One slide pad is to serve two places between the outer and middle sections of a telescopic steel boom, where the gap is 10.5 mm. The middle section is 119 mm wide with 13 mm outside corner radii. In the outer section's mouth, the pad lies on the floor, over four 6.6 mm holes on a 60 x 44 mm grid centred 55 mm in from the edge. On the middle section's tail, it lies on top, over two welded discs, 25 mm across and 6 mm high, 35 and 110 mm from the end. The mouth takes up to 33 kN, the tail 27. The section slides 1,500 mm, outdoors, often without grease. Each boom has one pad in each place: 120 a year.

Acetal slides on painted steel without grease and takes up little water, so it keeps its thickness outdoors. The pad is cut from 10 mm plate. That is sold some tenths over size, so it is planed to 10.0 mm, which leaves 0.5 mm of play in the gap.

It is 93 mm wide, exactly the flat between the corner radii (119 - 2 x 13), so that the load enters beside the section's webs and doesn't dent the middle of a thin wall. At 160 mm long it has about 13,600 mm² after its holes, and 33 kN give a mean of 2.4 MPa.

Both hole patterns are in every pad, so one part fits both places. Four holes are for M6 threaded inserts, for screws from below, and two 25.4 mm holes drop over the discs. The four are 8 mm, as heat-set M6 inserts need; 7 mm would be 1 mm too small. The grid is centred on one of the large holes, 55 mm from one end, which puts that end flush with the boom's mouth. On the tail, the pad stops 5 mm short of the section's end.

The model, in CadQuery:

```python
"""Mid load pad. The origin is the middle of the screw grid, on the face that lies on the mouth's floor; x points out of the mouth, and z down."""

import cadquery as cq

PAD_T = 10
PAD_SCREWS = 30
PAD_ROWS, PAD_ENDS, PAD_PEGS, PEG_D, INSERT_D = 22, (-105, 55), [(-75, 0), (0, 0)], 25, 8  # the pads that bear the load
SECTIONS = {  # width, depth, wall, bend radius, rear end, mouth
    "base": (150, 206, 5, 10, 70, 2710), "mid": (119, 175, 5, 8, 240, 2835), "tip": (88, 144, 5, 8, 330, 2860)}


def inside(section):
    w, _, wall = SECTIONS[section][:3]
    return w / 2 - wall


section = "mid"

half = inside(section) - SECTIONS[section][3]
result = (
    cq.Workplane("XY")
    .center(sum(PAD_ENDS) / 2, 0)
    .rect(PAD_ENDS[1] - PAD_ENDS[0], 2 * half)
    .extrude(-PAD_T)
    .edges("|Z")
    .fillet(6)
    .faces(">Z")
    .workplane(origin=(0, 0, 0))
    .rarray(2 * PAD_SCREWS, 2 * PAD_ROWS, 2, 2)
    .hole(INSERT_D)
    .faces(">Z")
    .workplane(origin=(0, 0, 0))
    .pushPoints(PAD_PEGS)
    .hole(PEG_D + 0.4)
)
```
